Two of these close the ends of a robot's elbow joint, one over the rear of a drive, both over wiring. Datum: the joint axis on the casting's end face, z outward.

Requirements:
- Meet the casting's teardrop end: 54.2 mm radius round the axis (54.7 mm on a clamp at +x), blending into a 24.2 mm radius centred 50 mm out at 223°.
- Use its three M3 threads, 6.5 mm deep, at (-3.7, 47.5), (-55.3, -38.7) and (-42.5, -52.5).
- Clear the drive: 85 mm across up to z = 5.5, 83.5 mm over its screw heads up to 8.5, 76 mm up to 12, 61 mm up to 26. Wires loop up to z = 37, and a bundle rises in the teardrop's tip.
- Let a narrow forked key in from the -y side at x = 5.5, z = 27.5, to release the brake.
- Carry a round lid, 66 mm across, with one 2.2 mm tapping screw at (17, -8).
- Withstand knocks, indoors.
- 4,000 a year.

The cap carries no joint load but gets knocked, so it is moulded in PC-ABS, which is tough and needs no paint. The volume pays for a mould with one slide.

It is 42 mm high. Its inner ceiling lies at 38.5 mm, just above the wires. The rim is 54.5 mm in radius, between those of casting and clamp. From there the walls lean in to a 35 mm radius at the top, so the part draws easily. A step round the tip keeps room for the rising bundle. Its 25 mm radius is centred 49.5 mm out at the rim, so it reaches 74.5 mm from the axis, 0.3 mm past the casting; centred 52 mm out, it would overhang by 2.8 mm. At the step's top the centre is 49 mm out, which leaves 1.6 mm of wall outside the tip's two screw wells, where 48 mm would leave 0.7 mm. The curved wall starts 1 mm further in, so that it doesn't bulge through the step.

The three screws sit in deep wells on 2.5 mm floors. An M3×8 then has 5.5 mm in the casting, and no head stands out to catch a sleeve. The well at (-3.7, 47.5) stands close to the drive: its full wall would come to 42.5 mm from the axis, the drive's own radius, and leave nothing for tolerances. So that wall is hollowed to a 43.2 mm radius from the rim up to z = 6.5; it is 0.7 mm clear and still 1.3 mm thick.

The key's opening is a trapezoid 6 mm high, 10 mm wide below and 6 mm above. It faces sideways, and this is what the slide forms. On top, a recess 1.5 mm deep seats the lid over 2 mm of wall, with a small boss for its screw.

The part in CadQuery (millimetres):

```python
"""Elbow cap."""

import math
import cadquery as cq

Z = (0, 0, 1)
DRAFT = 1.5
KEY_WAY = (6, 10, 6)  # length, and width at each end
TIP_ANGLE = 223  # where the teardrop's tip points
COVER_WALL = 2
LID_SEAT = 1.5
WELL_FLOOR = 2.5
ELBOW_CAP = ((0, 54.5, 48.5, 25), (8, 53.5, 44.5, 25), (17, 51, 35, 26), (29, 44, 21, 27), (42, 35, 9, 27))  # z, radius, the tip's distance and radius
CAP_BAND = ((0, 53.5, 49.5, 25), (11.5, 51.5, 49, 25))  # the step round the cap's tip, which meets the casting
DRIVE_ROOM = (43.2, 6.5)  # radius and height that the screw well leaves free for the drive
CAP_KEY_WAY, LID_SCREW = cq.Plane((5.5, -44.5, 27.5), Z, (0, -1, 0)), (17, -8)


def polar(r, angle):
    return r * math.cos(math.radians(angle)), r * math.sin(math.radians(angle))


def turned(points):
    return cq.Workplane("XZ").polyline(points).close().revolve(360, (0, 0), (0, 1))


def post(r, z0, z1, draft=DRAFT):
    """A cone of radius r at z0 that widens toward z1."""
    return turned([(0, z0), (r, z0), (r + abs(z1 - z0) * math.tan(math.radians(draft)), z1), (0, z1)])


def key_way(plane, depth):
    """The trapezoid opening for the key that lifts a brake's bolt."""
    length, wide, narrow = KEY_WAY
    corners = ((-length, -wide), (length, -narrow), (length, narrow), (-length, wide))
    start, end = [[(x * grow / 2, y * grow / 2) for x, y in corners] for grow in (0.95, 1.1)]
    return (
        cq.Workplane(plane)
        .workplane(offset=-depth)
        .polyline(start)
        .close()
        .workplane(offset=2 * depth)
        .polyline(end)
        .close()
        .loft(ruled=True)
    )


TIP_HOLES = [polar(67.5, TIP_ANGLE + turn) for turn in (-8, 8)]
CAP_HOLES = [(-3.7, 47.5), *TIP_HOLES]


def teardrop(r, tip, tip_r, z):
    """The outline drawn tight round the cap's circle and its tip's circle."""
    spread = math.degrees(math.acos((r - tip_r) / tip))
    tip_x, tip_y = polar(tip, TIP_ANGLE)

    def on_tip(angle):
        x, y = polar(tip_r, angle)
        return tip_x + x, tip_y + y

    return (
        cq.Workplane("XY", origin=(0, 0, z))
        .moveTo(*polar(r, TIP_ANGLE + spread))
        .threePointArc(polar(r, TIP_ANGLE + 180), polar(r, TIP_ANGLE - spread))
        .lineTo(*on_tip(TIP_ANGLE - spread))
        .threePointArc(on_tip(TIP_ANGLE), on_tip(TIP_ANGLE + spread))
        .close()
        .val()
    )


def lofted(wires, ruled=False):
    return cq.Workplane(obj=cq.Solid.makeLoft(wires, ruled))


def screw_well(floor, top, bottom=-1):
    """A moulded well for an M3 head, with its hole."""
    return turned([(0, bottom), (1.7, bottom), (1.8, floor), (3.1, floor), (3.1 + (top - floor) / 60, top), (0, top)])


top, top_r = ELBOW_CAP[-1][:2]

outer = lofted([teardrop(r, tip, tip_r, z) for z, r, tip, tip_r in ELBOW_CAP])
outer = outer.union(lofted([teardrop(r, tip, tip_r, z) for z, r, tip, tip_r in CAP_BAND], ruled=True))

inner = lofted([teardrop(r - less, tip, tip_r - less, z - (z == 0)) for (z, r, tip, tip_r), less in zip(ELBOW_CAP, (2.6, 2.8, 3, 3.2, 3.4))])
inner = inner.union(lofted([teardrop(r - 2.6, tip, tip_r - 2.6, z - COVER_WALL) for z, r, tip, tip_r in CAP_BAND], ruled=True))
inner = inner.cut(
    cq.Workplane("XY", origin=(0, 0, top - LID_SEAT - COVER_WALL)).box(160, 160, 20, centered=(True, True, False))
)
for p in CAP_HOLES:
    inner = inner.cut(post(5, -3, top, 1).translate((*p, 0)))
inner = inner.cut(post(2.4, top - LID_SEAT - 5.5, top).translate((*LID_SCREW, 0)))

recess = post(top_r - 1.8, top - LID_SEAT, top + 1, 3).union(
    post(0.85, top - LID_SEAT - 6, top, 0.6).translate((*LID_SCREW, 0))
)

cap = outer.cut(inner).cut(recess).cut(post(*DRIVE_ROOM, -1, 1))
for p in CAP_HOLES:
    cap = cap.cut(screw_well(WELL_FLOOR, top).translate((*p, 0)))

result = cap.cut(key_way(CAP_KEY_WAY, 8))
```
